A clip-on gripper for a small syringe-driven arm has two toothed fingers, with a sliding rack between them. This part carries them and fixes the gripper to the arm.

- Datum: midway between the finger pivots; y points back to the arm. The pivots are M3 screws at x = ±16.5 mm.
- The rack slides along y on top of the part, guided by an M3 screw at the datum.
- A nut, 6.4 mm across its corners, hangs below the rack on the centre line. It travels between y = 18 and 29 mm.
- The syringe's plunger ends in an upright thumb disc, 14 mm across, which sits in a slot in the rack and hangs 3.5 mm below it. With the rack fully open and all play taken up, the disc's front face comes to y = 22.8 mm.
- The arm offers two 3 mm thick edges at x = ±10.75. On each, two tabs measure 9 mm over both, centred at y = 15.5, with an M3 screw between them.
- Load: 75 g in the fingers, and 50 N from the rack on the guide screw when it is pushed fully open.
- 3,000 a year, indoors.

Everything here happens in one plane, so a flat plate does it: 3 mm MDF, laser-cut, 56 mm wide and 37.5 mm long.

The three screws have 3.2 mm holes in one row. The guide screw takes the worst load, and 50 N on 3 x 3 mm of wood is 5.6 MPa, which MDF bears.

Two slots of 3.2 x 9.2 mm go over the arm's tabs. The tabs stop the gripper from turning, and the screws between them only hold it down. Behind each slot 2.4 mm of wood remains.

A notch 7.5 mm wide runs in from the rear edge to y = 14.25 mm. It clears the travelling nut, whose corners come to 14.8 mm. The outer corners are well rounded, and there is a small notch in the middle of the front edge.

The rear edge is at y = 22.5 mm because of the thumb disc, which is wider than the notch and comes to y = 22.8 mm. That clears the disc by 0.3 mm. With the edge at y = 23 mm, the disc would strike it 0.2 mm before the guide screw stops the rack.

The model, in OpenSCAD:

```openscad
// Gripper plate.

$fn = 96;

T = 3;
FIT = 0.2;  // slot over tab
SLOT = T + FIT;
PIVOT_D = 3.2;
STICK_IN = 18.5;
NOSE_BOLT = 82;
MOUNT_TABS = [76.5, 85.5];  // the gripper's plate goes over these
CLAMP_BOLT = 5;
FINGER_X = 16.5;
MOUNT_Y = 14.5;
RACK_TRAVEL = [-1.9, 8];
RACK_THUMB_Y = 31;
NUT_WAY = 7.5;  // width of the notch for the nut below the rack

eps = 0.01;

function xy(corner) = [corner[0], corner[1]];
function unit(v) = v / norm(v);

// The arc of radius r that rounds corner p between its neighbours a and b.
function arc(a, p, b, r) =
    let (
        u = unit(a - p),
        v = unit(b - p),
        angle = acos(u * v),
        centre = p + unit(u + v) * r / sin(angle / 2),
        start = p + u * r / tan(angle / 2) - centre,
        from = atan2(start[1], start[0]),
        turn = sign(cross(v, u)) * (180 - angle),
        steps = max(1, round($fn * abs(turn) / 360))
    )
    [for (i = [0 : steps]) centre + r * [cos(from + turn * i / steps), sin(from + turn * i / steps)]];

// A face through corners [x, y, radius]; counter-clockwise.
module outline(corners) {
    n = len(corners);
    polygon([
        for (i = [0 : n - 1])
            each arc(xy(corners[(i + n - 1) % n]), xy(corners[i]), xy(corners[(i + 1) % n]), corners[i][2])
    ]);
}

rear = MOUNT_TABS[0];
front = MOUNT_TABS[1];

module plate() {
    difference() {
        linear_extrude(T)
            outline([
                [-28, -15, 12], [-4, -15, 1], [-4, -9, 2], [4, -9, 2],
                [4, -15, 1], [28, -15, 12], [28, 22.5, 15], [-28, 22.5, 15]
            ]);  // the rear edge clears the thumb disc

        translate([0, 0, -eps])
            linear_extrude(T + 2 * eps) {
                for (x = [-FINGER_X, 0, FINGER_X])
                    translate([x, 0])
                        circle(d = PIVOT_D);

                // for the arm's tabs and screws
                for (side = [-1, 1])
                    translate([side * (STICK_IN + T) / 2, MOUNT_Y + NOSE_BOLT - (rear + front) / 2])
                        square([SLOT, front - rear + FIT], center = true);

                hull()
                    for (side = [-1, 1])
                        translate([0, RACK_THUMB_Y - CLAMP_BOLT + side * RACK_TRAVEL[1]])
                            circle(d = NUT_WAY);
            }
    }
}

plate();
```
